Two equal pieces form the cover band round the lower part of an indoor vehicle. Taking one off must open the drive bay on one long side, with the upper body still in place.

- Outline: corners at (114, 200), (189, 132) and (220, 36) mm from the middle, mirrored both ways.
- Below: a sliding bumper, its top 104 mm above the floor.
- Above: the upper body's underside at 250 mm. A piece must first lift 24.5 mm, so that its legs clear the bumper.
- Posts stand at (±150, ±120) mm and stay.
- Four leg brackets, 30 mm wide and 17 mm high, need flat inner faces. Two sit at the middles of the facets from (189, ±132) to (220, ±36), and two on the long side, 97 mm from its middle.
- It is seen and handled; it carries only hand loads.
- 200 a year.

If each piece covered one end and half of each side, opening one bay would mean taking off both. I split the band at two opposite corners instead: each piece covers one end and one whole long side. It draws off diagonally past the posts, and opens that side's bay alone.

It is a strip of 1.2 mm DC01 with five creases, laser-cut, folded and powder coated. The creases stiffen it enough for hand loads.

The strip runs from 107 to 225 mm above the floor. That leaves 3 mm over the bumper, and 0.5 mm under the body when the piece is lifted by 24.5 mm. Each end stops 0.5 mm short of the inside corner, so that coated edges don't rub.

There are no holes: the brackets are spot-welded inside, and the face stays clean. All cut edges are broken by 0.3 mm for the hands that lift it.

The model, in FreeCAD:

```python
"""Base shell. One end and one side. Four screws from below hold it; it lifts over the bumper and draws off, which opens the drive bay.

z = 0 is its lower edge, 107 mm above the floor."""

from math import atan2, degrees, dist, radians, tan

import FreeCAD as App
import Part
from FreeCAD import Vector

SIDE_X, SIDE_Y = 114, 200  # end of a flat side
CHEEK_X, CHEEK_Y = 189, 132  # crease between the corner facet and the next
NOSE_X, NOSE_Y = 220, 36  # end of the middle facet
RED_Z0, RED_Z1 = 107, 225  # red cover
SHELL_T = 1.2
EDGE_BREAK = 0.3  # brushed on the cut edges of the large sheets where a hand meets them
SEAM_GAP = 0.5


def both(points):
    """The points, and the same turned half round."""
    return [*points, *[(-x, -y) for x, y in points]]


def towards(a, b, length):
    return tuple(p + (q - p) * length / dist(a, b) for p, q in zip(a, b))


def heading(a, b):
    return degrees(atan2(b[1] - a[1], b[0] - a[0]))


def crease(outline, i):
    """The angle by which a closed outline turns at its point i."""
    before, here, after = (outline[k % len(outline)] for k in (i - 1, i, i + 1))
    return (heading(here, after) - heading(before, here)) % 360


def setback(radius, angle):
    return radius * tan(radians(angle / 2))


def stretch(outline, first, last, t, gap=0):
    """Part of a closed outline, whose ends meet their neighbours at the inside corner and leave a vee for the weld, or stop a gap short."""
    points = [outline[i % len(outline)] for i in range(first, last + 1)]
    return [towards(points[0], points[1], setback(t, crease(outline, first)) + gap), *points[1:-1], towards(points[-1], points[-2], setback(t, crease(outline, last)) + gap)]


def band(points, t):
    """Section of a bent strip whose outer face runs anticlockwise through the points."""
    points = [Vector(x, y, 0) for x, y in points]
    inward = [Vector(a.y - b.y, b.x - a.x, 0).normalize() for a, b in zip(points, points[1:])]
    first, last = points[0], points[-1]
    first_in, last_in = first + inward[0] * t, last + inward[-1] * t

    def side(start, end, radius):
        edges = []
        for corner, n, m in zip(points[1:-1], inward, inward[1:]):
            centre = corner + (n + m) * (2 * t / (1 + n.dot(m)))
            bend_start = centre - n * radius
            bend_middle = centre - (n + m).normalize() * radius
            bend_end = centre - m * radius
            edges.append(Part.makeLine(start, bend_start))
            edges.append(Part.Arc(bend_start, bend_middle, bend_end).toShape())
            start = bend_end
        return [*edges, Part.makeLine(start, end)]

    outer = side(first, last, 2 * t)
    inner = side(first_in, last_in, t)
    return Part.Face(Part.Wire([*outer, Part.makeLine(last, last_in), *reversed(inner), Part.makeLine(first_in, first)]))


def cut_edges(part, t):
    """Where the two sides of a sheet meet its cut faces."""
    def across(e):
        return abs(e.Length - t) < 1e-4

    cut_faces = [f for f in part.Faces if any(across(e) for e in f.Edges)]
    return [e for f in cut_faces for e in f.Edges if not across(e)]


PLAN = both([(SIDE_X, -SIDE_Y), (CHEEK_X, -CHEEK_Y), (NOSE_X, -NOSE_Y), (NOSE_X, NOSE_Y), (CHEEK_X, CHEEK_Y), (SIDE_X, SIDE_Y)])

shell = band(stretch(PLAN, 0, 6, SHELL_T, SEAM_GAP), SHELL_T).extrude(Vector(0, 0, RED_Z1 - RED_Z0))
shell = shell.makeChamfer(EDGE_BREAK, cut_edges(shell, SHELL_T))

result = shell
Part.show(result)
```
